At the end of a tool arm, a hanging stem swivels in this upright housing. Heights are from its lower end.

- Link: a steel tube, 100 mm high and 50 mm wide, is joined to one side and should blend into it.
- Bearings: two of 25 x 42 x 9 mm, one flush with each end, at 0 and 100 mm.
- Between their inner rings stands a spacer, 82 mm long and at most 34 mm in diameter.
- The stem hangs from the upper bearing's inner ring, with tools of up to 30 kg.
- Tool torque tilts the stem with up to 170 N m.
- Make 60 a year.

The housing is turned from thick tube of S355, a steel that welds readily. It is 100 mm long and 50 mm outside, so it ends flush with the link's top, bottom and sides.

The bearing centres are 91 mm apart, and 170 N m loads each with 1.9 kN. The seats are bored 0.02 mm under the bearings' 42 mm and have 4 mm of wall around them. Welding the link on pulls so thin a wall out of round, so the seats are first turned 1 mm small and bored to size after welding. Between them the bore is 36 mm. That leaves a 3 mm shoulder for each outer ring and 1 mm round the spacer.

The two seats differ in depth. The upper one is 9 mm, so its shoulder carries the hanging weight. The lower one is 9.5 mm, so that bearing never reaches its shoulder. The spacer alone sets it, and two fixed shoulders cannot strain the bearings. Half-millimetre lead-ins start the press fit.

CAD program (FreeCAD, mm):

```python
"""Tip barrel. z = 0 is its middle, and it is drawn upside down: the end at -z is the upper one in use."""

import FreeCAD as App
import Part
from FreeCAD import Vector

LEAD = 0.5  # lead-in of the seats, and chamfer of the outer edges
LINK_H = 100
LINK_W = 50
BARREL_D, BARREL_BORE = LINK_W, 36
BEARING_D = 42
TIP_BEARING_W = 9
BEARING_PRESS = 0.02
SEAT_SPARE = 0.5  # the second bearing of a barrel is pressed by both rings until it meets the spacer, and stays off its shoulder


def seat(d, depth):
    """A bore with its lead-in, from z = 0 down."""
    hole = Part.makeCylinder(d / 2, depth, Vector(0, 0, -depth))
    lead_in = Part.makeCone(d / 2, d / 2 + LEAD, LEAD, Vector(0, 0, -LEAD))
    return hole.fuse(lead_in).removeSplitter()


def facing(point, way):
    """A place at point whose z points the given way."""
    return App.Placement(point, App.Rotation(Vector(0, 0, 1), way))


def rims(part):
    """The round edges at both ends of a plain cylinder."""
    return [e for e in part.Edges if isinstance(e.Curve, Part.Circle)]


length = LINK_H
bearing_width = TIP_BEARING_W

sleeve = Part.makeCylinder(BARREL_D / 2, length, Vector(0, 0, -length / 2))
sleeve = sleeve.makeChamfer(LEAD, rims(sleeve))
sleeve = sleeve.cut(Part.makeCylinder(BARREL_BORE / 2, length + 2, Vector(0, 0, -length / 2 - 1)))
for side, depth in ((-1, bearing_width), (1, bearing_width + SEAT_SPARE)):
    place = facing(Vector(0, 0, side * length / 2), Vector(0, 0, side))
    sleeve = sleeve.cut(seat(BEARING_D - BEARING_PRESS, depth).transformed(place.toMatrix()))

result = sleeve.removeSplitter()
Part.show(result)
```
